A spray boom hangs on an upright mast at the front of a vehicle. The part wanted here slides on the mast and sets the boom's height.

The mast is square steel tube, 45 mm outside with 3 mm corners, painted. Two brackets on it, 300 mm apart, end the travel, of which at least 200 mm must be left.

On the part's front, at mid-height, sits the boom's hanger, a steel box 40 mm wide and 30 mm high. On its back sit two steel bosses with M8 threads, 50 mm apart one above the other. Screws through them press on the mast.

The boom weighs about 8 kg, with its weight 395 mm ahead of the mast, and sees 3 g bumps. It must not rattle when set. Dirt and spray get between the surfaces, yet it must still slide by hand. 50 a year.

Standard 50 × 50 × 2 mm box is 46 mm inside. On a 45 mm mast that leaves 1 mm in all: enough for paint and dirt, and little enough to guide. So the part is a piece of stock, sawn to length, in S235 that welds to hanger and bosses. The seam inside welded box can stand about 1 mm proud and take up all that play, so it is ground flush over the whole length before hanger and bosses are welded on.

Length is a trade between travel and grip. At 80 mm it leaves 220 mm of travel. A 3 g bump gives 8 × 9.81 × 3 × 0.395 = 93 N m. Between the upper screw and the lower front edge, 65 mm apart, that makes a couple of 1.4 kN, which the screws and walls can take. A shorter sleeve would raise it.

Two 9 mm holes in the rear wall, 15 mm from each end, let the M8 screws through. They push the mast against the front wall and take up the play fore and aft; sideways, friction holds the boom still. The other walls stay plain.

CAD program (CadQuery, mm):

```python
"""Boom sleeve."""

import cadquery as cq

CLEAR = {5: 5.5, 6: 6.6, 8: 9, 10: 11, 12: 13}  # clearance holes, ISO 273 medium, but fine for M12
SLEEVE = (50, 50, 2, 4)
SLEEVE_L = 80
CLAMP_PITCH = 50


def hollow(w, h, wall, r, length):
    """A square or rectangular tube."""
    outer = cq.Workplane("XY").rect(w, h).extrude(length).edges("|Z").fillet(r)
    bore = (
        cq.Workplane("XY")
        .rect(w - 2 * wall, h - 2 * wall)
        .extrude(length)
        .edges("|Z")
        .fillet(r - wall)
    )
    return outer.cut(bore)


clamp_holes = (
    cq.Workplane("XZ", origin=(0, SLEEVE[1] / 2, SLEEVE_L / 2))
    .pushPoints([(0, s * CLAMP_PITCH / 2) for s in (1, -1)])
    .circle(CLEAR[8] / 2)
    .extrude(5, both=True)
)

result = hollow(*SLEEVE, SLEEVE_L).cut(clamp_holes)
```
